The pressing arm of a hold-down clamp is built from two mirrored sides that meet at its middle plane, and this is one of them. The arm turns on a 7.88 mm hardened bush, the datum. A second such bush, 24.7 mm forward and 1.85 mm lower, takes the locking link's thrust. Forward of that, an M8 or 5/16 inch spindle must slide between the sides, from 51 to 94 mm ahead of the datum, and it pushes up with 1,670 N at the near end or 1,220 N at the far end, shared by both sides. Near the bushes the whole arm runs in a 6.4 mm gap. Its underside lies 9.8 mm below the datum, and the link's stop lands on its top edge. It swings 95 degrees in greasy, dusty conditions, and 6,000 of this side are needed a year.

Bending at the link's bore decides the section. The far load gives 1,220 N × 69.4 mm = 84.7 N m there, half of it in this side. A strip 3.04 mm thick and 15.9 mm deep, with its 8 mm bore at mid-depth, sees 380 MPa. S355 would yield, so I use 16MnCr5, whose hard case also suits bores that turn on bushes.

The side is stamped and joggled outward by 4.2 mm, which makes half of an 8.4 mm slot without milling. Two thicknesses make 6.08 mm where the gap is 6.4 mm. The slot runs straight for 49 mm, and then the nose curls in 73 degrees toward its partner and closes the end but for a narrow slit.

A 7.2 mm radius round the rear bore leaves 3.2 mm of metal. The bores are reamed after the sides are welded together, so they line up, and the pair is hardened as one.

The part in CadQuery (millimetres):

```python
"""Far bar half."""

from math import cos, radians, sin, sqrt
import cadquery as cq

SHEET = 3.04  # 11 gauge; every pivot keeps end play with strip 0.15 over
BAR_PIVOT = (39.1, 44.6)
LINK_PIVOT = (14.4, 42.75)  # on the bar's neutral axis
BAR_UNDER, BAR_H = 34.8, 15.9
SLOT = 8.4  # passes an M8 or 5/16 inch spindle
BAR_R, BAR_JOG, NOSE_ANGLE = 5.7, 33.0, 73.0
NECK_L, SLOT_L = 36.4, 49.0  # straight lengths: pivot to joggle, joggle to nose
TAIL_R = 7.2
BUSH_HOLE = 8.0
BAR_TOP = BAR_UNDER + BAR_H
BAR_LINK = (LINK_PIVOT[0] - BAR_PIVOT[0], LINK_PIVOT[1] - BAR_PIVOT[1])


def joggle(step, angle, r):
    """The flat between the two bends of an offset, and the length that the offset takes."""
    a, both = radians(angle), 2 * r + SHEET
    flat = (step - both * (1 - cos(a))) / sin(a)
    return flat, both * sin(a) + flat * cos(a)


BAR_SLANT, BAR_JOG_L = joggle(SLOT / 2, BAR_JOG, BAR_R)
BAR_RUN = [TAIL_R + NECK_L, BAR_JOG, BAR_SLANT, -BAR_JOG, SLOT_L, -NOSE_ANGLE, 0.1]


def bent(plane, start, heading, run, t, r):
    """The section of a bent strip whose middle line leaves start along heading."""
    x, y = start
    a = radians(heading)
    left, right = [], []

    def mark():
        dx, dy = -sin(a) * t / 2, cos(a) * t / 2
        left.append((x + dx, y + dy))
        right.append((x - dx, y - dy))

    mark()
    x, y = x + run[0] * cos(a), y + run[0] * sin(a)
    mark()
    for angle, flat in zip(run[1::2], run[2::2]):
        turn = r + t / 2 if angle > 0 else -(r + t / 2)
        b = a + radians(angle)
        x, y = x + turn * (sin(b) - sin(a)), y + turn * (cos(a) - cos(b))
        a = b
        mark()
        x, y = x + flat * cos(a), y + flat * sin(a)
        mark()

    section = cq.Workplane(plane).moveTo(*right[0])
    for side in (left, right[::-1]):
        section = section.lineTo(*side[0]).lineTo(*side[1])
        for bend, end in zip(side[2::2], side[3::2]):
            section = section.tangentArcPoint(bend, relative=False).lineTo(*end)
    return section.close()


def bar_outline():
    under, top = BAR_UNDER - BAR_PIVOT[1], BAR_TOP - BAR_PIVOT[1]
    nose = -(NECK_L + BAR_JOG_L + SLOT_L + 2 * BAR_R)
    # centre of the fillet between the round tail and the top edge
    fillet_z = top + TAIL_R
    fillet_x = -sqrt((2 * TAIL_R) ** 2 - fillet_z**2)
    return (
        cq.Workplane("XZ")
        .moveTo(nose, under)
        .lineTo(0, under)
        .tangentArcPoint((TAIL_R, under + TAIL_R), relative=False)
        .lineTo(TAIL_R, 0)
        .tangentArcPoint((fillet_x / 2, fillet_z / 2), relative=False)
        .tangentArcPoint((fillet_x, top), relative=False)
        .lineTo(nose, top)
        .close()
    )


def make_near_bar_half():
    strip = bent("XY", (TAIL_R, -SHEET / 2), 180, BAR_RUN, SHEET, BAR_R)
    holes = (
        cq.Workplane("XZ")
        .pushPoints([(0, 0), BAR_LINK])
        .circle(BUSH_HOLE / 2)
        .extrude(BAR_H, both=True)
    )
    return (
        strip.extrude(BAR_H, both=True)
        .intersect(bar_outline().extrude(BAR_H, both=True))
        .cut(holes)
    )


result = make_near_bar_half().mirror("XZ")
```
